A hand lever turns this shaft, and the shaft drives the ram of a one-tonne press. Positions are along the shaft from the ram's centre plane, lever side positive.

The rack is 25 mm wide, module 2.5, 20 degrees, with its pitch line 14.75 mm from the shaft's axis; one turn must feed 86.4 mm. The iron housing is bored 22 from -51 to -15 and 35 from -15 to +60, and the shaft can enter only from the lever side. A collar, bore 22 and 15 long, sits outside the small end with its middle at -58.7 and needs a seat for an M6 set screw. The lever is a 16 mm rod crossing at +93; it slides when free and is clamped from the shaft's end by a knob with an M6 stud 16 long. Torque is 160 N m and tooth load 10.4 kN. We make 3,000 a year.

A feed of 86.4 mm at 7.85 mm pitch means 11 teeth. The rack's distance gives a shift of 0.4 modules, which also avoids undercut.

I turn the shaft from pre-treated 42CrMo4, hob it, harden teeth and journals, and grind the journals. The diameters follow the way in: teeth topped at 34 pass the 35 bore, and the small journal, 21.95, lies under the 23.25 root circle. Teeth 28 long cover the rack and stop 1 short of the bore's floor. Beside them a neck of 23, 22 long, lets the hob run out; torsion there is 67 MPa and bending about 120. Two grooves give the grinding wheel room.

A 40 mm hub bears on the housing's end and holds the lever in a 16.2 cross hole, so torque passes by shape. The M6 thread runs in from the hub's end, with a 60 degree centre round it for grinding. A flat 8 wide seats the collar's screw.

CAD program (CadQuery, mm):

```python
"""Pinion shaft. Along z, from the ram's centre plane, lever side positive; one tooth and the cross hole lie along x, the flat faces -x."""

import cadquery as cq
from math import acos, cos, pi, radians, sin, sqrt, tan

MODULE = 2.5
PRESSURE_ANGLE = 20
TEETH, SHIFT, BACKLASH = 11, 0.4, 0.1  # 21 to 1 at the lever's end, shifted against undercut
PITCH, PITCH_R, TOOTH_DEPTH = pi * MODULE, MODULE * TEETH / 2, 2.25 * MODULE
ROOT_R = PITCH_R + (1 + SHIFT) * MODULE - TOOTH_DEPTH
TIP_D = 34  # topped, so that the hardened tips keep a land of 0.4 modules
COLLAR_BOSS = 51
LEVER_BOSS = 60
SMALL_BORE = 22
LARGE_BORE = 35
SHAFT_START, SHAFT_END, SHAFT_EDGE = -65, 110, 0.5
HUB_D = 40  # carries the lever; its shoulder runs on the end of the lever boss
RUN_PLAY, END_FLOAT = 0.05, 0.2
SMALL_JOURNAL, LARGE_JOURNAL = SMALL_BORE - RUN_PLAY, LARGE_BORE - RUN_PLAY
FACE_W = 28  # the teeth pass in through the large bore and stay clear of its floor
NECK_D, NECK_L, NECK_R = 23, 22, 2  # room for the hob to run out
SMALL_RELIEF, LARGE_RELIEF, RELIEF_W, RELIEF_R = 19.5, 31, 4, 1  # room for the grinding wheel
TEETH_START, TEETH_END = -FACE_W / 2, FACE_W / 2
CENTRE_D = 5  # 60 degree centre
HUB_CENTRE_D = 7.5  # the second centre, round the knob's thread
FLAT_DEPTH, FLAT_W = 1, 8  # seat of the collar screw
COLLAR_L = 15
COLLAR_Y = -COLLAR_BOSS - END_FLOAT - COLLAR_L / 2
LEVER_HOLE = 16.2
LEVER_HOLE_EDGE = 0.4
LEVER_Y = 93
KNOB_THREAD = 6


def flank_point(r):
    """The point at radius r on the involute flank of the pinion's tooth that lies along x."""
    pressure = radians(PRESSURE_ANGLE)
    roll = acos(PITCH_R * cos(pressure) / r)
    thickness = PITCH / 2 + 2 * SHIFT * MODULE * tan(pressure) - BACKLASH
    angle = thickness / (2 * PITCH_R) + tan(pressure) - pressure - tan(roll) + roll
    return r * cos(angle), r * sin(angle)


base_r, outer_r = PITCH_R * cos(radians(PRESSURE_ANGLE)), LARGE_BORE / 2
steps = [(SMALL_JOURNAL, SHAFT_START, TEETH_START - RELIEF_W), (SMALL_RELIEF, TEETH_START - RELIEF_W, TEETH_START), (TIP_D, TEETH_START, TEETH_END),
         (NECK_D, TEETH_END, TEETH_END + NECK_L), (LARGE_JOURNAL, TEETH_END + NECK_L, LEVER_BOSS - RELIEF_W),
         (LARGE_RELIEF, LEVER_BOSS - RELIEF_W, LEVER_BOSS), (HUB_D, LEVER_BOSS, SHAFT_END)]

half = pi / TEETH  # from the middle of a tooth to the middle of a gap
flank = [flank_point(base_r + (outer_r - base_r) * (k / 6) ** 2) for k in range(1, 7)]
other = [(x * cos(2 * half) + y * sin(2 * half), x * sin(2 * half) - y * cos(2 * half)) for x, y in flank]
gap = (
    cq.Workplane("XY", origin=(0, 0, TEETH_START))
    .spline(flank)
    .threePointArc((outer_r * cos(half), outer_r * sin(half)), other[-1])
    .spline(other[::-1])
    .threePointArc((ROOT_R * cos(half), ROOT_R * sin(half)), flank[0])
    .close()
    .extrude(FACE_W + NECK_R)
)

outline = [(d / 2, z) for d, *ends in steps for z in ends] + [(0, SHAFT_END), (0, SHAFT_START)]
shaft = cq.Workplane("XZ").polyline(outline).close().revolve(360, (0, 0), (0, 1))
for groove, radius in ((NECK_D, NECK_R), (SMALL_RELIEF, RELIEF_R), (LARGE_RELIEF, RELIEF_R)):
    shaft = shaft.edges("%CIRCLE").filter(lambda e: abs(2 * e.radius() - groove) < 0.01).fillet(radius)
lead_ins = [(SMALL_JOURNAL / 2, SHAFT_START), (LARGE_JOURNAL / 2, TEETH_END + NECK_L), (HUB_D / 2, SHAFT_END)]
shaft = (
    shaft.edges("%CIRCLE")
    .filter(lambda e: any(abs(e.radius() - r) < 0.01 and abs(e.Center().z - z) < 0.01 for r, z in lead_ins))
    .chamfer(SHAFT_EDGE)
)

for k in range(TEETH):
    shaft = shaft.cut(gap.rotate((0, 0, 0), (0, 0, 1), 360 * k / TEETH))

shaft = shaft.cut(cq.Workplane("YZ", origin=(0, 0, LEVER_Y)).cylinder(HUB_D, LEVER_HOLE / 2))
shaft = (
    shaft.edges("%BSPLINE")
    .filter(lambda e: e.Center().z > LEVER_BOSS)
    .chamfer(LEVER_HOLE_EDGE)
)

shaft = (
    shaft.faces(">Z")
    .workplane(origin=(0, 0, SHAFT_END))
    .cskHole(KNOB_THREAD, HUB_CENTRE_D, 60, SHAFT_END - LEVER_Y)
)
shaft = shaft.cut(
    cq.Workplane(obj=cq.Solid.makeCone(CENTRE_D / 2, 0, CENTRE_D / 2 * sqrt(3), cq.Vector(0, 0, SHAFT_START)))
)
shaft = shaft.cut(
    cq.Workplane("XY", origin=(-SMALL_BORE / 2, 0, COLLAR_Y)).box(2 * FLAT_DEPTH, SMALL_BORE, FLAT_W)
)

result = shaft
```
